This clamp grips a 10 mm steel rod on a surgical arm and sets its angle against a second clamp beside it.

1. Datum: the axis of a 6 mm clamping screw. The rod crosses it at a right angle, 9.5 mm away.
2. The screw's 12 mm head bears on one face. The opposite face meets the other clamp, 14 mm from the head's seat. The screw's thread is in that other clamp.
3. The other clamp carries a ring of 20 radial 90° teeth, 13 mm outside and 8 mm inside, meshing 0.6 mm above its face. This part must mesh with it.
4. The screw pulls with 1 kN. The rod must then resist 2.4 N m of twist.
5. When slack, the rod slides and rolls freely, and must not gall after many steam cycles.

Quantity: ten a year.

Sliding on steel without galling decides the material: hard-drawn nickel silver. The body is a 14 mm square block that ends in a 7 mm radius round the rod, leaving 2 mm of wall. The bore is 10.04 mm. At 10 mm, the rod's own size, it would have no play and would miss the free sliding and rolling asked.

A 1 mm slit runs from the rod's bore past the screw to the open end, so the thin wall beyond the rod acts as a hinge. The screw pulls 15.5 mm from that hinge and the rod sits 6 mm from it, so 1 kN becomes 2.6 kN on the rod. With friction of 0.15 that holds 2 x 0.15 x 2.6 kN x 5 mm = 3.9 N m. Taking up the bore's play bends the hinge and costs about 50 N of the screw's pull, a twentieth, which leaves 3.7 N m, above the 2.4 asked.

The screw's hole is 6.2 mm through both halves, since the thread is in the other clamp. The teeth stand on the face away from the screw's head, 20 of them for steps of 18°. Milling does it all: profile, bores, teeth, and the slit last, while the block is still stiff.

The model, in build123d:

```python
"""Plain clamp."""

from math import radians, tan
from build123d import *

ROD_D = 10
RUN = 0.04  # play of the slack clamp on the rod
CLAMP_W, CLAMP_OFFSET, CLAMP_SLIT = 14, 9.5, 1
WRIST_TEETH = (13, 8, 20, 0.3)
TEETH_RISE = 0.6
LOW = (Align.CENTER, Align.CENTER, Align.MIN)
HIGH = (Align.CENTER, Align.CENTER, Align.MAX)
CUT = Mode.SUBTRACT


def tooth_slope(count):
    """How the root of a 90 degree face tooth falls outward from the pitch plane."""
    return tan(radians(90 / count))


def face_teeth(d, bore, count, crest):
    """A ring of radial 90 degree teeth on z = 0. Its gaps lie a quarter pitch off x, so that two such rings mesh face to face."""
    slope = tooth_slope(count)
    with BuildPart() as gap:
        with BuildSketch(Plane.YZ.offset(bore / 4)):
            with Locations((0, TEETH_RISE - slope * bore / 4)):
                Polygon((0, 0), (1.2, 1.2), (-1.2, 1.2), align=None)
        extrude(amount=d / 2, dir=(1, 0, -slope))
    with BuildPart() as ring:
        Cylinder(d / 2, TEETH_RISE + crest, align=LOW)
        Hole(bore / 2)
        with PolarLocations(0, count, start_angle=90 / count):
            add(gap.part, mode=CUT)
    return ring.part


def facing(point, way):
    """The place at point whose z points along way."""
    return Location(Plane(origin=point, z_dir=way))


def clamp_outline():
    with BuildSketch(Plane.YZ) as side:
        with Locations((-CLAMP_W / 2, 0)):
            Rectangle(CLAMP_OFFSET + CLAMP_W / 2, CLAMP_W, align=(Align.MIN, Align.CENTER))
        with Locations((CLAMP_OFFSET, 0)):
            Circle(CLAMP_W / 2)
    return side.sketch


lower_hole = 6.2
toothed = -1

with BuildPart() as clamp:
    extrude(clamp_outline(), CLAMP_W / 2, both=True)
    with Locations(facing((0, CLAMP_OFFSET, 0), (1, 0, 0))):
        Hole((ROD_D + RUN) / 2)
    with Locations((0, CLAMP_OFFSET, 0)):
        Box(CLAMP_W, 2 * CLAMP_W, CLAMP_SLIT, align=(Align.CENTER, Align.MAX, Align.CENTER), mode=CUT)
    Cylinder(3.1, CLAMP_W, align=LOW, mode=CUT)
    Cylinder(lower_hole / 2, CLAMP_W, align=HIGH, mode=CUT)
    with Locations(Rot(0, 90 - 90 * toothed, 0) * Pos(0, 0, CLAMP_W / 2)):
        add(face_teeth(*WRIST_TEETH))

result = clamp.part
```
